In a robot joint this part takes the torque from the reducer to the next link: 150 N m at peak, 200 when the brake slips. Let z = 0 be the next link's face, with z toward the reducer. That link has 15 V-grooves 1.8 mm deep at 22.5° pitch with 30° flanks, between diameters 77 and 93.6, and a 3 mm dowel at 0°, radius 41, standing 4 mm proud. A clamp with 30° flanks pulls the two together; on this part's side its flank meets diameter 93.6 at z = 0.8, and its 88 mm bore reaches to z = 4.1. The reducer's ring lies at z = 8.1, with a 67 H6 bore and sixteen M4 threads on a 77 mm circle, the first at 11.25°; its grease must stay in. The motor shaft's front bearing, 37 × 7 mm, sits at z = 6.1 to 13.1 on a spring washer 1.6 mm high. A 17 mm cable tube is pressed in from the bearing's side and may reach z = −8. Production is 9,000 a year.

One piece has to centre the reducer, the bearing and the tube on each other, so I turn it from bar and then mill the teeth. The clamp bears on a rim only 0.8 mm thick at its edge, and for that I take 7075-T6.

A pilot 5 mm long fits tightly in the reducer's ring and keeps the motor shaft's bearing true to the gear. An O-ring groove round it shuts in the grease ahead of the screw holes.

The sixteen M4 heads are sunk 4.3 mm and sit midway between the teeth, so both share the same band of the face. At 3.7 kN each, friction holds 16 × 3,700 × 0.15 × 0.0385 = 340 N m, more than the brake lets through.

The teeth are 1.5 mm high, so their flanks seat before they reach the grooves' floor. A 3.2 mm hole finds the dowel. The hub grips the tube over 12.5 mm.

CAD program (CadQuery, mm):

```python
"""Large output flange. The next link's face, z = 0 in the brief, lies at z = -69.5 here; z points toward the reducer in both."""

from math import radians, tan
import cadquery as cq

SHOULDER_OFFSET = 137.8  # upper tube beside axis 1
CLEAR = {3: 3.4, 4: 4.5, 6: 6.6}
CAP_HEAD = {3: (5.5, 2.5), 4: (7, 3), 6: (10, 5)}  # ISO 4762: head and key
LEAD = 0.4  # lead-in chamfer
FLANK = tan(radians(30))  # of V-flanges and teeth
TOOTH_TIP = 0.8
HOLLOW_FACE = 6.1  # face of a hollowed flange beyond its shoulder
HOLLOW_DEEP, TOOTH_HIGH = 1.8, 1.5
KEY_HOLE, KEY_DEEP = 3.2, 4.5  # a dowel stands in place of one tooth; unless it finds this hole, the flanges do not enter the clamp

r, teeth = 58, 16
tip, neck, key, bore = r - 11.2, r - 14.5, r - 17, r - 19.5
tooth_angles = [k * 360 / teeth for k in range(1, teeth)]
rise = (tip - neck) * FLANK

PILOT, PILOT_FIT = 5, 0.004  # output flange in the gear ring: long, tight on the radius; m5 in H6 keeps the cam within 0.02 of run-out
HUB_WALL, HUB_STEP = 3, 1.5  # its hub for the cable tube, and the step under the front bearing
GREASE_GROOVE = (0.75, 1.4)
PILOT_GROOVE_Z = 3.3
BEARING_FIT = 0.004  # on the radius: one ring of each bearing is tight by this, and the other slides

port = 62.2
face = port + HOLLOW_FACE - SHOULDER_OFFSET
m = 4
ring_z, pilot_r = -61.4, 33.5
out_circle, out_screws, out_first = 38.5, 16, 11.25
front = (25, 37, 7)  # bearing 6805
preload, hub_out = 1.6, 8  # fitted height of the wave spring
hub_z = face - hub_out
pilot_top = ring_z + PILOT
preload_z = pilot_top - front[2] - preload

tube, pilot, bearing = 17 / 2, pilot_r + PILOT_FIT, front[1] / 2 + BEARING_FIT
hub, step = tube + HUB_WALL, bearing + HUB_WALL

# The corners of an O-ring's groove, going up the pilot
floor = pilot - GREASE_GROOVE[0]
below = ring_z + PILOT_GROOVE_Z - GREASE_GROOVE[1] / 2
above = ring_z + PILOT_GROOVE_Z + GREASE_GROOVE[1] / 2

# Half section, with the ring that the teeth are cut from
profile = [
    (tube, hub_z + 0.3), (tube + 0.3, hub_z),
    (hub - LEAD, hub_z), (hub, hub_z + LEAD),
    (hub, face - HUB_STEP), (step, face - HUB_STEP), (step, face),
    (bore, face), (bore, face - TOOTH_HIGH), (tip, face - TOOTH_HIGH),
    (tip, face + TOOTH_TIP), (neck, face + TOOTH_TIP + rise),
    (neck, ring_z - LEAD), (neck - LEAD, ring_z),
    (pilot, ring_z), (pilot, below), (floor, below), (floor, above), (pilot, above),
    (pilot, pilot_top - LEAD), (pilot - LEAD, pilot_top),
    (bearing + LEAD, pilot_top), (bearing, pilot_top - LEAD),
    (bearing, preload_z), (tube + 0.15, preload_z), (tube, preload_z - 0.15),
]
flange = cq.Workplane("XZ").polyline(profile).close().revolve(360, (0, 0, 0), (0, 1, 0))

# Gaps between the teeth: a ring less radial V-grooves
tooth_gaps = (
    cq.Workplane("XY", origin=(0, 0, face))
    .circle(tip + 0.5).circle(bore - 1)
    .extrude(-TOOTH_HIGH - 0.1)
)
half = (HOLLOW_DEEP + 0.2) / FLANK
hollow = (
    cq.Workplane("YZ", origin=(bore - 2, 0, face))
    .polyline([(0, -HOLLOW_DEEP), (half, 0.2), (-half, 0.2)]).close()
    .extrude(tip - bore + 3)
)
for a in tooth_angles:
    tooth_gaps = tooth_gaps.cut(hollow.rotate((0, 0, 0), (0, 0, 1), a))
flange = flange.cut(tooth_gaps)

# Screw holes and the key's hole, up from the face
underside = cq.Workplane(cq.Plane(origin=(0, 0, face), xDir=(1, 0, 0), normal=(0, 0, -1)))
flange = (
    flange.copyWorkplane(underside)
    .polarArray(out_circle, out_first, 360, out_screws)
    .cboreHole(CLEAR[m], CAP_HEAD[m][0] + 0.5, m + 0.3)
)
flange = (
    flange.copyWorkplane(underside)
    .pushPoints([(key, 0)])
    .hole(KEY_HOLE, KEY_DEEP)
)

result = flange
```
